Middle links of a tendon-driven robotic finger are made of two walls with a 4 mm gap for the tendon, and this is the left wall. Measured from the link's centre (x to the fingertip, y to the back, z to the right), both walls share 2.98 mm sleeves at (−4.5, 0), (4.5, 0) and (−1, −6.5), which carry bearings 7, 7 and 6 mm across whose outer faces lie 2.25 mm from the centre. An M2 screw through each sleeve clamps the walls together, with its head (in a finger) or its nut (in the thumb), 4 mm across and 1.6 mm high, sunk in this wall. Links 22 mm ahead and behind roll on it through 90° each, on 6.5 mm radii about the first two sleeves with module 1 teeth, pressing each track with 73 N at peak, while a stretched 2 mm cord with 3.4 mm beads crosses each joint at y 4.1, z −4.2; knocks against a bench are normal, and 225 are needed a year.

Rolling contact settles the width. On a 3 mm track, with an effective modulus of about 1000 MPa, 73 N between two 6.5 mm cams gives √(73 × 1000 / (π × 3 × 3.25)) = 49 MPa, against about 80 MPa at which I expect PA12 to yield in such a contact.

From the inside out, the wall has 1.3 mm wide teeth, the smooth track, and at the front end a side wall that reaches 8 mm from the centre. That wall slopes at 80° and guides the next link back after a knock. Square faces above the cams stop the finger when it is straight.

Powder printing makes all this in one piece; only the sleeve seats are reamed, to 3 mm. On the tendon's side, the bearing recesses leave 0.3 mm round the outer rings, too narrow for a 0.6 mm tendon.

Each bead drops into a 3.4 mm hole and bears on a throat. The cord is stretched thin to pass its 1.1 mm slit, so it should come out without taking the link apart.

CAD program (CadQuery, mm):

```python
"""Phalanx left."""

import math
import cadquery as cq

CAM_R = 6.5
CAM_X = 4.5  # cam centres, each side of the phalanx's middle
HALF = CAM_X + CAM_R
PITCH = 2 * HALF
GAP, PLATE = 4, 4
SIDE = GAP / 2 + PLATE
RAIL, WAIST, HORN = 7, 6.6, 9.2  # height of the back at the far end, the middle and the near end
KEEPER, KEEPER_BOSS = (-1, -6.5), 3.6
AXLES = [(-CAM_X, 0), (CAM_X, 0), KEEPER]
TEETH, ADDENDUM, DEDENDUM, BACKLASH, TOOTH_W = 13, 0.8, 1, 0.15, 1.3  # module 1
PLAY = 0.25
TRACK_W = 3  # each of a joint's two cam tracks carries 56 N at rated torque and 73 N at peak: a Hertz pressure of 43 and 49 MPa
TRACK_EDGE = GAP / 2 + TOOTH_W + PLAY + TRACK_W
LOBE_R, LOBE_FOOT, LOBE_FACE, WALL_SLOPE = 8.8, 4, 8, 80  # the side wall that guides the next phalanx stands proud of the plate
LOBE_ARC, CHEEK_ARC = 102, 75  # degrees: the side wall, the cheek that runs inside it
NUT_AF, NUT_DEEP = 4 + PLAY, 1.85  # for an ISO 4032 M2 nut or an ISO 7045 M2 head
BEAD, BEAD_D, CORD_D, CORD_Z = (2.1, 4.1), 3.4, 2, 4.2
THROAT_L, THROAT_SLIT = 3.6, 1.1  # each bead bears on a throat that closes round its cord
PULLEY_BEARING = (3, 7, 2)  # 683, static rating 130 N; 106 N at peak torque
KEEPER_BEARING = (3, 6, 2)  # MR63, static rating 74 N; 66 N at peak torque
SLEEVE_SEAT = 3
SLEEVE_L = 8.2
RING_BOSS = 4.4
RING_GAP = 0.3
PULLEY_SPACER = (0.5, 7.2, SLEEVE_L)


def polar(radius, degrees, centre=(0, 0)):
    return (centre[0] + radius * math.cos(math.radians(degrees)), centre[1] + radius * math.sin(math.radians(degrees)))


def rod(d, at, z, length):
    return cq.Workplane("XY", origin=(*at, z)).circle(d / 2).extrude(length)


def swept(profile, start, arc, centre):
    """A section (radius, z) turned about an upright axis through an arc, from the angle start."""
    return (
        cq.Workplane("XZ")
        .polyline(profile)
        .close()
        .revolve(arc, (0, 0, 0), (0, 1, 0))
        .rotate((0, 0, 0), (0, 0, 1), start)
        .translate((*centre, 0))
    )


def tooth(teeth, pitch_r, tip_r, foot_r, backlash):
    """One involute tooth of 20 degrees, pointing along x from the wheel's centre."""
    base = pitch_r * math.cos(math.radians(20))
    involute = lambda r: math.tan(math.acos(base / r)) - math.acos(base / r)
    half = lambda r: math.degrees(math.pi / (2 * teeth) - backlash / (2 * pitch_r) + involute(pitch_r) - involute(r))
    flanks = [[polar(r, s * half(r)) for r in (base, pitch_r, tip_r)] for s in (1, -1)]
    return (
        cq.Workplane("XY", origin=(0, 0, GAP / 2))
        .moveTo(*flanks[0][0])
        .threePointArc(flanks[0][1], flanks[0][2])
        .lineTo(*flanks[1][2])
        .threePointArc(flanks[1][1], flanks[1][0])
        .lineTo(*polar(foot_r, -half(base)))
        .lineTo(*polar(foot_r, half(base)))
        .close()
        .extrude(TOOTH_W)
    )


def throat(length):
    """A cord's way along x from its bead. The cord is stretched thin to pass the slit."""
    slit = cq.Workplane("XY").box(length, THROAT_SLIT, SIDE, centered=(False, True, False))
    return cq.Workplane("YZ").circle(CORD_D / 2).extrude(length).union(slit)


def cord_channel(way):
    """A ligament's channel from its bead to one end of the plate. A lip keeps the cord in; the mouth flares for the bent joint."""
    low, high, start = BEAD[1] - CORD_D / 2 - 0.05, BEAD[1] + CORD_D / 2 + 0.05, BEAD[0] + THROAT_L
    corners = [(start, low), (HALF - 3.5, low), (HALF + 1, low - 2.3), (HALF + 1, high), (start, high)]
    floor = CORD_Z - CORD_D / 2 - 0.05
    lip = cq.Workplane("XY").box(2 * PITCH, 0.7, 0.8, centered=(True, False, False)).translate((0, high - 0.7, SIDE - 0.8))
    return (
        cq.Workplane("XY", origin=(0, 0, floor))
        .polyline([(way * x, y) for x, y in corners])
        .close()
        .extrude(SIDE - floor)
        .cut(lip)
        .union(throat(THROAT_L).rotate((0, 0, 0), (0, 0, 1), 90 - 90 * way).translate((way * BEAD[0], BEAD[1], CORD_Z)))
    )


# From inside out: teeth, cam track, side wall.
plate = (
    cq.Workplane("XY", origin=(0, 0, GAP / 2))
    .moveTo(HALF - 0.6, RAIL)
    .lineTo(HALF, RAIL - 0.6)
    .lineTo(HALF, 0)
    .threePointArc(polar(CAM_R, -45, (CAM_X, 0)), (CAM_X, -CAM_R))
    .lineTo(-CAM_X, -CAM_R)
    .threePointArc(polar(CAM_R, 225, (-CAM_X, 0)), (-HALF, 0))
    .lineTo(-HALF, RAIL + PLAY)
    .threePointArc((-HALF - 0.9, HORN - 0.8), (0.4 - HALF, HORN))
    .threePointArc((2, WAIST), (HALF - 0.6, RAIL))
    .close()
    .extrude(PLATE)
    .union(rod(2 * KEEPER_BOSS, KEEPER, GAP / 2, PLATE))
)

cam_tooth = tooth(TEETH, CAM_R, CAM_R + ADDENDUM, CAM_R - DEDENDUM - 0.5, BACKLASH)
for way, top, first in [(1, 1.9, -2.25 * 360 / TEETH), (-1, 0.5, 180 - 0.25 * 360 / TEETH)]:
    centre = (way * CAM_X, 0)
    clearance = (
        cq.Workplane("XY", origin=(way * (CAM_X + 4.3), top - 5, GAP / 2))
        .rect(8, 10)
        .extrude(TOOTH_W + PLAY)
        .cut(rod(2 * (CAM_R - DEDENDUM), centre, GAP / 2, TOOTH_W + PLAY))
    )
    plate = plate.cut(clearance)
    for k in range(3):
        plate = plate.union(cam_tooth.rotate((0, 0, 0), (0, 0, 1), first + k * 360 / TEETH).translate((*centre, 0)))

# the track's outer part, and the side wall
flare = (LOBE_R - CAM_R) / math.tan(math.radians(WALL_SLOPE))
crest = [(LOBE_R, LOBE_FACE - 0.3), (LOBE_R - 0.3, LOBE_FACE), (LOBE_FOOT + 1.5, LOBE_FACE), (LOBE_FOOT, SIDE)]
wall = crest + [(CAM_R, SIDE), (CAM_R, TRACK_EDGE + 0.2), (LOBE_R, TRACK_EDGE + 0.2 + flare)]
plate = plate.union(swept(wall, -LOBE_ARC, LOBE_ARC, AXLES[1]))

# the track's outer part, on a cheek that slopes like the side wall of the phalanx before
inner = 2 * CAM_R - LOBE_R
cheek = [(inner - 1, SIDE), (CAM_R, SIDE), (CAM_R, TRACK_EDGE), (inner, TRACK_EDGE + flare)]
plate = plate.union(swept(cheek, 180, CHEEK_ARC, AXLES[0]))

# the keeper's recess is open toward the palm
recess = PULLEY_SPACER[0] / 2 + KEEPER_BEARING[2] + PLAY
section = [(SLEEVE_SEAT / 2, 0), (KEEPER_BOSS + RING_GAP, 0), (KEEPER_BOSS + RING_GAP, recess), (SLEEVE_SEAT / 2, recess)]
plate = plate.cut(swept(section, 180, 180, KEEPER))

# the outer ring runs in a recess too narrow for the tendon; a boss bears on the inner ring
for at, bearing in zip(AXLES, (PULLEY_BEARING, PULLEY_BEARING, KEEPER_BEARING)):
    face = PULLEY_SPACER[0] / 2 + bearing[2]  # from the middle of an axle to the outer face of its bearings
    plate = plate.cut(rod(bearing[1] + 2 * RING_GAP, at, 0, face + PLAY))
    plate = plate.union(rod(RING_BOSS, at, face, SIDE - NUT_DEEP - face))

plate = plate.cut(cq.Workplane("XY").pushPoints(AXLES).circle(SLEEVE_SEAT / 2).extrude(LOBE_FACE + 1))

for way in (1, -1):
    plate = plate.cut(cord_channel(way))
plate = plate.cut(cq.Workplane("XY").pushPoints([BEAD, (-BEAD[0], BEAD[1])]).circle(BEAD_D / 2).extrude(LOBE_FACE + 1))

# each pocket takes a nut or a head
pockets = (
    cq.Workplane("XY", origin=(0, 0, SIDE - NUT_DEEP))
    .pushPoints(AXLES)
    .polygon(6, NUT_AF / math.cos(math.radians(30)))
    .extrude(NUT_DEEP)
)
plate = plate.cut(pockets)

result = plate.mirror("XY")
```
